- Closes a two-channel wiring duct that runs behind a snap-on device; fitted and pulled off by hand.
- Datum: the flat back of the duct's base, at mid-length.
- The base is 80 mm long and 18 mm wide. Its shoulders are 5 mm up. Above them, tongues with outer faces at ±7.75 mm rise to 7.1 mm, level with a central divider.
- At each end the tongues carry outward beads, 6 mm long, 0.35 mm in radius, 6.5 mm up.
- The divider, 1 mm thick, has a slot at mid-length, 1.4 mm along and 1.7 mm deep.
- The duct passes through an 18.4 mm opening in a rail whose lips lie 13.5 to 15 mm up; the lid stays below them.
- Flame-retardant; 50 °C.
- Yearly need: 40,000.

A plain U-section does the job: a 1.4 mm top resting on tongues and divider, with 0.9 mm skirts outside the tongues. At 18 mm over the rims it passes the rail's opening with 0.2 mm a side. The skirts stop 0.3 mm short of the base's shoulders, so the lid seats on its top and not on its rims.

It is injection moulded in PA6 V0, which is flexible enough for a snap that opens by hand. Inward beads of 0.35 mm radius sit 5.8 mm up, just below the base's beads, and overlap them by 0.35 mm. They are confined to the last 6 mm at each end, where slides can release them. A key, 4 × 1.2 mm and 1.5 mm high, drops in the divider's slot and stops the lid from sliding lengthwise.

Two lugs on the front rise to 11.5 mm, still 2 mm short of the back of the rail's lips.

The part in OpenSCAD (millimetres):

```openscad
// Duct lid. The origin is on the flat back of the duct's base, at mid-length; up from it is -y, and the duct runs along z.

$fn = 96;

DRAFT = 0.6;  // degrees: on walls
SHUT_OFF = 3;  // degrees: where mould steel shuts on steel
SNUG = 0.1;
ROOT_R = 0.4;
RAIL_D = 15;
DUCT_W = 18;
DUCT_L = 80;
DUCT_D = 8.5;
DUCT_WALL = 1.4;
DUCT_R = 2;
SEAM_D = 5;
SEAM_GAP = 0.3;
SKIRT = 0.9;
LUG_AT = 11;
LUG_W = 6;
LUG_L = 2;
LUG_H = 3;
SNAP = 0.35;  // at both ends, beads on the base and in the lid snap past each other
SNAP_L = 6;
SNAP_Y = [-6.5, -5.8];
SKIRT_X = DUCT_W / 2 - SKIRT;
KEY_W = 4;  // keys the lid to the base
KEY_L = 1.2;
KEY_H = 1.5;
eps = 0.5;  // overlap of joined and cut bodies

function unit(v) = v / norm(v);

// The points of corner p, between its neighbours a and b, rounded to r.
function corner(a, p, b, r) =
    r == 0 ? [p] :
    let (
        u = unit(a - p),
        v = unit(b - p),
        angle = acos(u * v),
        centre = p + unit(u + v) * r / sin(angle / 2),
        start = p + u * r / tan(angle / 2) - centre,
        from = atan2(start.y, start.x),
        sweep = (cross(u, v) < 0 ? 1 : -1) * (180 - angle),
        n = ceil($fn * abs(sweep) / 360)
    )
    [for (i = [0 : n]) centre + r * [cos(from + sweep * i / n), sin(from + sweep * i / n)]];

// A polygon from [u, v, corner radius].
module rounded(points) {
    n = len(points);
    xy = [for (p = points) [p.x, p.y]];
    polygon([
        for (i = [0 : n - 1])
            each corner(xy[(i + n - 1) % n], xy[i], xy[(i + 1) % n], points[i].z)
    ]);
}

// A drafted block about (x, z) that narrows from y_from to y_to.
// Its drafted sides run on by eps behind y_from.
module block(x, z, wide, high, y_from, y_to, draft = DRAFT) {
    length = abs(y_to - y_from);
    root = [wide, high] + 2 * eps * tan(draft) * [1, 1];
    tip = [wide, high] - 2 * length * tan(draft) * [1, 1];
    translate([x, y_from, z])
        rotate([y_to > y_from ? -90 : 90, 0, 0])
            translate([0, 0, -eps])
                linear_extrude(length + eps, scale = [tip.x / root.x, tip.y / root.y])
                    square(root, center = true);
}

// Four round beads along the duct, at its ends.
module snap_beads(x, y) {
    for (i = [1, -1], j = [1, -1])
        translate([i * x, y, j * (DUCT_L - SNAP_L) / 2])
            cylinder(r = SNAP, h = SNAP_L, center = true);
}

rim = -SEAM_D - SEAM_GAP;
under = DUCT_WALL - DUCT_D;
half = [
    [DUCT_W / 2 - SNUG, -DUCT_D, DUCT_R],
    [DUCT_W / 2, rim, 0],
    [SKIRT_X, rim, 0],
    [SKIRT_X, under, ROOT_R]
];

module lid() {
    intersection() {
        union() {
            linear_extrude(DUCT_L + 2 * eps, center = true)
                rounded(concat(half, [for (i = [3 : -1 : 0]) [-half[i].x, half[i].y, half[i].z]]));
            snap_beads(SKIRT_X, SNAP_Y[1]);
        }
        block(0, 0, 2 * DUCT_W, DUCT_L, rim, -RAIL_D, SHUT_OFF);
    }
    block(0, 0, KEY_W, KEY_L, under, under + KEY_H);
    for (side = [1, -1])
        block(0, side * LUG_AT, LUG_W, LUG_L, -DUCT_D, -DUCT_D - LUG_H);
}

lid();
```
